- One length of an eight-sided raised frame that decorates a door panel.
- It stands along the vertical edge of a rectangular opening 238 mm high, with 0.5 mm of play to the edge.
- The frame cuts off each corner of the opening at 45 degrees, 50 mm along both sides. This length ends where those cuts begin.
- It meets a slanted neighbour at each end. All eight lengths share the section chosen here.
- Bed: a flat plywood panel, 8 mm below the surrounding door frame's face.
- The opening is 227 mm wide, and the panel's centre should stay visible.
- It carries no load but knocks and dusting.
- Needed: four per chest, 1,200 a year.

Eight lengths must meet cleanly, so the section is cut along a strip of oak on the router and the strip is then mitred into lengths. Four of these come from one strip. No special moulding knife is needed at this quantity.

The outer edge is 137 mm long: the 238 mm opening less 0.5 mm of play and a 50 mm corner at each end. Neighbours turn 45 degrees, so both ends are mitred at 22.5 degrees.

The section is 55 mm wide, which leaves the middle of the panel open. It rises to a 13 mm ridge, 5 mm proud of the door frame, so the octagon stands out from the side. A hollow 5 mm thick lies outside the ridge, and the inner edge thins to 2 mm against the panel. The back is flat for glue, and nothing is undercut.

CAD program (FreeCAD, mm):

```python
"""Upright moulding. One mitred length of an octagon: its outer edge lies on the x axis."""

from math import radians, sin, tan

import FreeCAD as App
import Part
from FreeCAD import Vector

CASE_W = 700
FLAP_LOW = 102
FLAP_HIGH = 462
TOP_RAIL_W, BOTTOM_RAIL_W, STILE_W = 70, 52, 82
OPENING_W, OPENING_H = (CASE_W - 3 * STILE_W) / 2, FLAP_HIGH - FLAP_LOW - TOP_RAIL_W - BOTTOM_RAIL_W
MOULDING_W, MOULDING_H, CORNER = 55, 13, 50
MOULDING_PROFILE = [(0, 0, 0), (MOULDING_W, 0, 0), (MOULDING_W, 2, 0), (51, 6, 3), (46, 7, 2), (44, MOULDING_H, 0), (38, MOULDING_H, 0),
                    (36, 10, 2), (31, 10, 6), (22, 5, 12), (12, 5, 2.5), (9, 10, 0), (0, 10, 4)]
TRIM_PLAY = 0.5  # between an octagon and its frame
TRIM_W, TRIM_H = OPENING_W - 2 * TRIM_PLAY, OPENING_H - 2 * TRIM_PLAY
MOULDING_LENGTHS = {"upright": TRIM_H - 2 * CORNER, "level": TRIM_W - 2 * CORNER, "slanted": CORNER * 2**0.5}
MITRE = 22.5


def rounded(corners):
    """A face in the YZ plane through corners (u, v, radius)."""
    points = [Vector(0, u, v) for u, v, _ in corners]
    bends = []
    for i, (_, _, radius) in enumerate(corners):
        point = points[i]
        if not radius:
            bends.append([point])
            continue
        back = (points[i - 1] - point).normalize()
        ahead = (points[(i + 1) % len(points)] - point).normalize()
        half_angle = back.getAngle(ahead) / 2
        setback = radius / tan(half_angle)
        middle = (back + ahead).normalize() * (radius / sin(half_angle) - radius)
        bends.append([point + back * setback, point + middle, point + ahead * setback])

    edges = []
    for i, bend in enumerate(bends):
        edges.append(Part.LineSegment(bends[i - 1][-1], bend[0]).toShape())
        if len(bend) == 3:
            edges.append(Part.Arc(*bend).toShape())
    return Part.Face(Part.Wire(edges))


kind = "upright"

half = MOULDING_LENGTHS[kind] / 2
inner = half - MOULDING_W * tan(radians(MITRE))
outline = Part.makePolygon([
    Vector(-half, 0, 0),
    Vector(half, 0, 0),
    Vector(inner, MOULDING_W, 0),
    Vector(-inner, MOULDING_W, 0),
    Vector(-half, 0, 0),
])
mitred = Part.Face(outline).extrude(Vector(0, 0, MOULDING_H + 1))

profile = rounded(MOULDING_PROFILE)
profile.translate(Vector(-half, 0, 0))
moulding = profile.extrude(Vector(2 * half, 0, 0)).common(mitred)

result = moulding
Part.show(result)
```
